Eight small rollers keep a pool robot's hull from scraping when it is hauled over the pool's edge or crosses a ridge. That makes 160,000 a year, in sand and chlorinated water, with no care at all.

Each turns on a fixed plastic pin 3.5 mm across. The pin's axis lies 2.2 mm inside the hull's skin, in a pocket that is 11 mm wide and reaches 8 mm behind the axis. The pocket's side walls also guide the roller endways. The roller should stand at least 4 mm out of the skin. When the robot is dragged out full of water, one roller may carry 40 N. It must not mark the pool's lining, and it should roll on even when the robot slews sideways.

The pocket settles the diameter: 8 behind the axis allows a radius of 7 with 1 to spare, and 7 less 2.2 puts the roller 4.8 outside the skin. So it is 14 across.

Acetal slides on the plastic pin without grease and takes up hardly any water. Its bore is 3.7, which leaves 0.2 of play for fine sand to wash through. The hub is 10.6 long, so its ends guide the roller in the 11 pocket, and the pressure on the pin is only 40 / (3.5 × 10.6) = 1.1 MPa.

The tread is 9 wide. It falls away from the middle toward both edges, so that no sharp rim meets the lining when the robot slews.

Between hub and tread there is a web 1.8 thick. This keeps every wall near 2, so the moulding cools fast and stays round. Both sides are alike: the mould parts in the middle of the tread, and the roller fits either way round.

CAD program (build123d, mm):

```python
"""Roller."""

from build123d import *

CLOSE_PLAY = 0.2  # of the roller on its pin, in diameter
ROLLER_D, ROLLER_W, ROLLER_AXLE_D = 14, 9, 3.5
ROLLER_HUB = 5.3


def turned(profile):
    """A closed line of (radius, z) revolved about Z."""
    return Solid.revolve(Face(Wire.make_polygon([(r, 0, z) for r, z in profile])), 360, Axis.Z)


r, half, bore = ROLLER_D / 2, ROLLER_W / 2, (ROLLER_AXLE_D + CLOSE_PLAY) / 2
side = [(r, 0), (r - 0.4, half - 1.5), (r - 1.2, half), (r - 1.8, half), (r - 2, 0.9), (3.5, 0.9), (3.3, ROLLER_HUB), (bore + 0.4, ROLLER_HUB), (bore + 0.05, ROLLER_HUB - 0.4), (bore, 0)]
with BuildPart() as roller:
    add(turned([(x, -z) for x, z in side[-2:0:-1]] + side))

result = roller.part
```
